The front of a guitar's maple headstock needs a dark facing. Datum: the nut's rear edge on the centre line; 400 a year.

- The headstock is 47.6 mm wide at the nut, 64 mm at 28 mm, 78 mm at 178 mm, and ends at 194 mm.
- Twelve tuner bushings with 8 mm shanks and 14.8 mm flanges pass through. They stand in two rows from 42.5 to 157.5 mm at 23 mm pitch, 20.4 mm from the centre line at the first and 25.7 mm at the last.
- A truss rod lies in the neck and ends below the nut's front edge, 5.5 mm short of the datum. Its axis comes out through the maple 27 mm from the nut, at 13 degrees, and a 4 mm key must reach it.
- A cover hides that opening, held by 2.2 mm screws at (0, 52) and (±9.5, 11).
- An ornament 1 mm thick is let in, with its origin at 143 mm.

Rosewood, stained black, gives the dark face and takes the same varnish as the neck. At 2 mm it is thick enough to hold the 1 mm ornament with as much wood again beneath it, so no maple shows.

The whole piece is flat with through holes, so it is routed from sheet in one setting. The tuner holes are 10 mm: loose on the shanks and well covered by the flanges.

The key comes out at only 13 degrees, so it needs a long opening rather than a round one. A slot 8 mm wide runs from 6 to 48 mm and stops 2.8 mm short of the cover's upper screw hole. The ornament's pocket is 0.15 mm larger all round, which dark glue fills.

The part in FreeCAD (millimetres):

```python
"""Head veneer."""

import math
import FreeCAD as App
import Part
from FreeCAD import Vector

NUT_W = 47.6
BARREL_D = 7
KEY_WAY = 46  # how far the rod's channel runs on up the headstock
INLAY_PLAY = 0.15
ORNAMENT = ((0, 9.6), (1.9, 5.2), (0.5, 1), (4.2, 4), (8.4, 0.4), (11.4, 0.8), (11.4, -0.8), (7.6, -2.8), (4, 0.4), (1.4, -1.2), (3, -5.4), (5.4, -4.8),
            (5.4, -7.8), (3.6, -9.6), (1, -9.4), (0.7, -16), (1.6, -18.4), (0, -22.6))
VENEER_T = 2
HIP, SHOULDER, PEAK = (32, 28), (39, 178), (13.5, 194)
FLARE_R, SHOULDER_R, CROWN_DIP = 52, 55, 1.5
ORNAMENT_Y, ORNAMENT_T = 143, 1
POST_Y, POST_PITCH, POST_EDGE = 42.5, 23, 12.3
TUNER_HOLE = 10
SCREW_HOLE = 2.4
COVER_SCREWS = ((0, 52), (-9.5, 11), (9.5, 11))


def tan(degrees):
    return math.tan(math.radians(degrees))


def line(a, b):
    return Part.LineSegment(a, b).toShape()


def sagitta_arc(a, b, sagitta):
    """An arc from a to b that bulges to the left of its chord."""
    along = (b - a).normalize()
    middle = (a + b) * 0.5 + Vector(-along.y, along.x, 0) * sagitta
    return Part.Arc(a, middle, b).toShape()


def radius_arc(a, b, radius):
    return sagitta_arc(a, b, radius - math.sqrt(radius ** 2 - ((b - a).Length / 2) ** 2))


def smooth(half):
    """A symmetric outline with every corner of its polygon rounded as far as its sides allow."""
    points = [Vector(x, y, 0) for x, y in (*half, *((-x, y) for x, y in half[-2:0:-1]))]
    arcs = []
    for a, p, b in zip(points[-1:] + points, points, points[1:] + points[:1]):
        reach = 0.5 * min((a - p).Length, (b - p).Length)
        u, v = (a - p).normalize(), (b - p).normalize()
        sin_half, cos_half = (u - v).Length / 2, (u + v).Length / 2
        middle = p + (u + v).normalize() * (reach * (1 - sin_half) / cos_half)
        arcs.append((p + u * reach, middle, p + v * reach))
    edges = []
    for a, b in zip(arcs, arcs[1:] + arcs[:1]):
        edges.append(Part.Arc(*a).toShape())
        if (a[2] - b[0]).Length > 1e-6:
            edges.append(line(a[2], b[0]))
    return Part.Face(Part.Wire(edges))


EDGE_ANGLE = math.degrees(math.atan2(SHOULDER[0] - HIP[0], SHOULDER[1] - HIP[1]))
TUNERS = [(side * (HIP[0] - POST_EDGE + (y - HIP[1]) * tan(EDGE_ANGLE)), y)
          for side in (-1, 1) for y in (POST_Y + k * POST_PITCH for k in range(6))]


def head_outline():
    right = [Vector(x, y, 0) for x, y in ((NUT_W / 2, 0), HIP, SHOULDER, PEAK)]
    left = [Vector(-p.x, p.y, 0) for p in right]
    return Part.Face(Part.Wire([
        line(left[0], right[0]),
        radius_arc(right[0], right[1], FLARE_R),
        line(right[1], right[2]),
        radius_arc(right[2], right[3], SHOULDER_R),
        sagitta_arc(right[3], left[3], CROWN_DIP),
        radius_arc(left[3], left[2], SHOULDER_R),
        line(left[2], left[1]),
        radius_arc(left[1], left[0], FLARE_R),
    ]))


def key_slot():
    r = (BARREL_D + 1) / 2
    middle, half = (KEY_WAY + 8) / 2, (KEY_WAY - 4) / 2
    low, high = middle - half, middle + half
    a, b = Vector(r, low + r, 0), Vector(r, high - r, 0)
    c, d = Vector(-r, high - r, 0), Vector(-r, low + r, 0)
    return Part.Face(Part.Wire([
        line(a, b),
        Part.Arc(b, Vector(0, high, 0), c).toShape(),
        line(c, d),
        Part.Arc(d, Vector(0, low, 0), a).toShape(),
    ]))


def inlay_pocket(outline):
    return outline.makeOffset2D(INLAY_PLAY)


pocket = inlay_pocket(smooth(ORNAMENT)).extrude(Vector(0, 0, ORNAMENT_T + 1))
pocket = pocket.translated(Vector(0, ORNAMENT_Y, VENEER_T - ORNAMENT_T))

holes = [Part.makeCylinder(TUNER_HOLE / 2, VENEER_T, Vector(x, y, 0)) for x, y in TUNERS]
holes += [Part.makeCylinder(SCREW_HOLE / 2, VENEER_T, Vector(x, y, 0)) for x, y in COVER_SCREWS]
holes.append(key_slot().extrude(Vector(0, 0, VENEER_T)))

veneer = head_outline().extrude(Vector(0, 0, VENEER_T))
veneer = veneer.cut(holes).cut(pocket)

result = veneer
Part.show(result)
```
